On a robot's 25 mm wheel axle, two sealed 6005 ball bearings sit 11 mm apart. Their inner rings are about 32 mm across at the faces, with rubber seals just outside that. A central M8 screw clamps the wheel hub, both inner rings and whatever stands between them against the axle's shoulder, with up to 12 kN. In the housing the outer rings, also 11 mm apart, can spread by only about 0.1 mm. Design the part that keeps the inner rings at their distance. It turns with the axle, behind a seal, and 240 are needed a year.

Clamping force must pass from one inner ring to the other without touching the seals. A plain sleeve does this, turned from free-cutting steel and zinc plated.

The outside is 31 mm, just under the inner rings' 32 mm, so the end faces bear on nearly the full ring and the seals stay free. The bore is 25.2 mm, which slides over the axle without play that matters. That leaves 256 mm² of section, and 12 kN gives 47 MPa.

Length is the size to hold. At 11 mm it equals the gap between the outer rings. A sleeve longer by more than their play would load the balls sideways as soon as the wheel screw is tightened. Both faces are therefore turned square to the bore, with 0.3 mm chamfers to keep burrs off the bearings.

The model, in CadQuery:

```python
"""Axle spacer."""

import cadquery as cq

AXLE_D = 25
BEARING_GAP = 11


result = (
    cq.Workplane("XY")
    .circle(31 / 2)
    .circle((AXLE_D + 0.2) / 2)
    .extrude(BEARING_GAP)
    .edges("%CIRCLE")
    .chamfer(0.3)
)
```
